Needed: the piece that ties together the two side plates of a small tracked robot and carries the user's deck. Two go into each robot, 10,000 a year.

Heights are from the plates' lower edge; widths are from the beam's centre plane.

- The plates' inner faces stand 88 mm apart. Each plate is 30 mm high and offers two 3.4 mm holes, at heights 5 and 15 mm, on the centre plane.
- A gearbox stands 13 mm from the centre plane on one side.
- Deck posts are M3, at 15 and 30 mm each side of the robot's middle.
- Motor leads, a bundle of about 8 mm, pass up through the middle.
- Load: 5 kg at mid-span, all on one beam. The floor carries it through the wheels, 80 mm each side of the middle.
- It must not stand above the plates. Keep it light; it is used indoors.

A strip with both ends bent down gives a deck face and two screw flanges in one piece. I make it from 5052-H32 aluminium, which bends well and is light.

The width is 25 mm, which leaves 0.5 mm to the gearbox. Each wheel side carries 24.5 N at 80 mm, so the middle sees 1.96 N m. The weakest section is at the 9.5 mm lead hole: 15.5 x 2.5² / 6 = 16.1 mm³, or 122 MPa against a yield of 193. With 2 mm sheet it would be 190 MPa, so I take 2.5 mm.

The flanges reach 29 mm down to the plates' lower edge, so the top lies 1 mm under the plates' upper edge. Their 3.4 mm holes are 14 and 24 mm below the top, well clear of the bends.

A progressive die pierces strip of the beam's own width, then cuts it off and bends both flanges. The bends thus cross the rolling direction, and their inside radius of one thickness guards against cracking.

CAD program (build123d, mm):

```python
"""Cross beam. Its top face is at z = 0, 29 mm above the plates' lower edge.

AXLE_Z, BEAM_TOP and FLANGE_SCREW_Z are heights above the floor, which lies 15 mm under that edge.
"""

from build123d import *

AXLE_Z = 30
PLATE_X = 44  # inner face
PLATE_H = 30
GRID_PITCH = 15
GRID_ROW = 10
M3_HOLE = 3.4
BEAM_W, BEAM_H, BEAM_T = 25, 29, 2.5
BEAM_BEND_R = BEAM_T  # inside
BEAM_CABLE_HOLE = 9.5
BEAM_TOP = AXLE_Z - PLATE_H / 2 + BEAM_H
FLANGE_SCREW_Z = (AXLE_Z, AXLE_Z - GRID_ROW)
BEAM_HOLES = [(k * GRID_PITCH, M3_HOLE if k else BEAM_CABLE_HOLE) for k in range(-2, 3)]

with BuildPart() as beam:
    with BuildSketch(Plane.XZ) as channel:
        Rectangle(2 * PLATE_X, BEAM_H, align=(Align.CENTER, Align.MAX))
        fillet(channel.vertices().group_by(Axis.Y)[-1], BEAM_BEND_R + BEAM_T)
        with Locations((0, -BEAM_T)):
            RectangleRounded(2 * (PLATE_X - BEAM_T), 2 * BEAM_H, BEAM_BEND_R, align=(Align.CENTER, Align.MAX), mode=Mode.SUBTRACT)
    extrude(amount=BEAM_W / 2, both=True)
    for x, d in BEAM_HOLES:
        with Locations((x, 0)):
            Hole(d / 2)
    with BuildSketch(Plane.YZ):
        with Locations([(0, z - BEAM_TOP) for z in FLANGE_SCREW_Z]):
            Circle(M3_HOLE / 2)
    extrude(amount=PLATE_X, both=True, mode=Mode.SUBTRACT)

result = beam.part
```
